Inside a drone's stabiliser a servo needs a seat that can be reached from below; take the leading edge at mid-span as datum, x along the span and y aft, in mm. The clear height between the bonded linings, less glue, is 12.8 at y 17, 16.9 at y 48 and 15 at y 79, a 12 mm spar tube lies at y 87, and a window 62 x 58, centred at x -18, y 48, is closed by a cover with four small screws. The servo, 15 x 35.5 x 32.5 with 2 mm lugs and screws 43.5 apart, lies flat with its shaft along x, at y 58 and mid-height, and its 20 mm arm pointing down at x 0, from which a 60 mm rod runs aft to the elevator's horn; it makes 2.4 N m, its lead arrives through an 8 mm conduit from the -x side, which runs straight from x -586, y 22, and 100 seats are needed a year.

The seat has to match two curved linings and hold a boxy servo, so I sinter it in PA12. Its top and bottom follow the airfoil and are glued to both linings, which makes it a bridge between them.

The frame is 66 x 62 mm: 2 mm wider than the window all round, so its rim backs the cut edge and seats the cover. It ends 1.75 mm before the spar tube.

The servo's pocket goes right through, because 15 mm of servo leaves no height for a floor. Its lugs rest on two ledges instead. The servo's torque over 43.5 mm puts 55 N on each screw, which a 2.2 mm thread-forming screw in a 1.8 mm hole holds easily. The rod also pulls on the arm with 120 N, 25 mm to the side of the screws, which puts about 90 N across each. Over the 4.5 mm that a 6.5 mm screw reaches into its ledge that is 9 MPa, and PA12 yields at about 45.

Four more such holes take the cover. A slot frees the swinging arm, and an 8.3 mm seat, 3 mm deep, holds the conduit so that foam can't enter.

The model, in CadQuery:

```python
"""Elevator servo frame."""

import math
import cadquery as cq

BOND = 0.15  # glue line
PILOT = 1.8  # for 2.2 thread-forming screws
TRAILING_LAND = 0.7
STAB_SKIN, LINER, RESIN = 0.9, 0.3, 0.1  # the face, the carbon liner glued under it
STAB_INSIDE = STAB_SKIN + BOND + LINER + RESIN
SERVO_CONDUIT = (8, 7)
CONDUIT_IN = 3
ROD = 60
SERVO, SERVO_AXIS, SERVO_TOP, SERVO_LUG, SERVO_LUG_T = (15, 35.5, 32.5), 8, -3.5, 8, 2
ELEVATOR_HINGE = (0, 118, 0)
BOOM_X = 615
FIN_PAD = 10
STAB_CHORD = 160
STAB_THICK = 19.4
STAB_LEAD_Y = 22
STAB_HALF = BOOM_X - FIN_PAD - 0.2
STAB_RIB_W = 22


def block(x0, x1, y0, y1, z0, z1):
    return cq.Workplane().box(x1 - x0, y1 - y0, z1 - z0, centered=False).translate((x0, y0, z0))


def foil_point(k, inset=0.0):
    """(y, z) on a NACA four-digit section; k runs from -1 at the lower trailing edge, by the nose, to 1 at the upper."""

    def outer(k):
        u, r = k * k, abs(k)
        half = 5 * STAB_THICK * (0.2969 * r - 0.126 * u - 0.3516 * u ** 2 + 0.2843 * u ** 3 - 0.1036 * u ** 4) + TRAILING_LAND * u
        return STAB_CHORD * u, math.copysign(half, k)

    (y, z), (y0, z0), (y1, z1) = outer(k), outer(k - 1e-5), outer(k + 1e-5)
    run = math.hypot(y1 - y0, z1 - z0)
    return y + inset * (z1 - z0) / run, z - inset * (y1 - y0) / run


def foil_z(y, side):
    return foil_point(side * math.sqrt(y / STAB_CHORD))[1]


def panel(x0, x1, inset, end=0.93):
    """The room `inset` under the panel's face, which ends short of the trailing edge."""
    points = [foil_point(math.sqrt(end) * k / 14, inset) for k in range(-14, 15)]
    return (
        cq.Workplane("YZ", origin=(x0, 0, 0))
        .spline(points, parameters=[k / 28 for k in range(29)])
        .close()
        .extrude(x1 - x0)
    )


def under_panel(x, y):
    """A plane on the panel's lower face, with its normal pointing out of it."""
    rise = foil_z(y + 1, -1) - foil_z(y - 1, -1)
    return cq.Plane((x, y, foil_z(y, -1)), (1, 0, 0), (0, rise, -2))


SERVO_MID = SERVO[1] / 2 - SERVO_AXIS  # from the output shaft to the middle of the case
SERVO_HOLE_Y, SERVO_HOLE_X = SERVO[1] / 2 + SERVO_LUG / 2, SERVO_TOP - SERVO[2] / 2
BAY_Y = ELEVATOR_HINGE[1] - ROD - SERVO_MID  # the middle of the servo
BAY_X = (-51, 15)
BAY_HALF = 31
BAY_SCREWS = [(x, y) for x in (-44, 8.5) for y in (-24, 24)]


def conduit_seat(gap):
    start = cq.Vector(STAB_RIB_W - CONDUIT_IN - STAB_HALF, STAB_LEAD_Y, 0)
    way = cq.Vector(BAY_X[0] + CONDUIT_IN, BAY_Y, 0) - start
    return (
        cq.Workplane(cq.Plane(start, (0, 0, 1), way))
        .workplane(offset=-gap)
        .circle(SERVO_CONDUIT[0] / 2 + gap)
        .extrude(way.Length + 2 * gap)
    )


def servo_pocket():
    """Room for a servo that goes in from the horn's side, with its arm, lugs, screws and lead."""
    thick, long, tall = SERVO
    case = block(SERVO_TOP - tall - 1, 3.5, -long / 2 - 0.4, long / 2 + 0.4, -30, thick / 2 + 20)
    arm = block(-2.5, 3.5, SERVO_MID - 12.5, SERVO_MID + 12.5, -30, -3)
    lugs = block(SERVO_HOLE_X - 5, SERVO_HOLE_X + 5, -long / 2 - SERVO_LUG - 0.5, long / 2 + SERVO_LUG + 0.5, -30, SERVO_LUG_T / 2)
    screws = (
        cq.Workplane()
        .pushPoints([(SERVO_HOLE_X, s * SERVO_HOLE_Y) for s in (-1, 1)])
        .circle(PILOT / 2)
        .extrude(6.3)
    )
    lead = (
        cq.Workplane("YZ", origin=(BAY_X[0] - 4, 0, 0))
        .circle(7 / 2)
        .extrude(SERVO_TOP - tall - BAY_X[0] + 4)
    )
    return case.union(arm).union(lugs).union(screws).union(lead).translate((0, BAY_Y, 0))


part = (
    panel(BAY_X[0], BAY_X[1], STAB_INSIDE)
    .intersect(block(-100, 100, BAY_Y - BAY_HALF, BAY_Y + BAY_HALF, -40, 40))
    .cut(servo_pocket())
    .cut(conduit_seat(BOND))
)
for x, y in BAY_SCREWS:
    part = part.cut(
        cq.Workplane(under_panel(x, BAY_Y + y)).workplane(offset=-8).circle(PILOT / 2).extrude(9)
    )

result = part
```
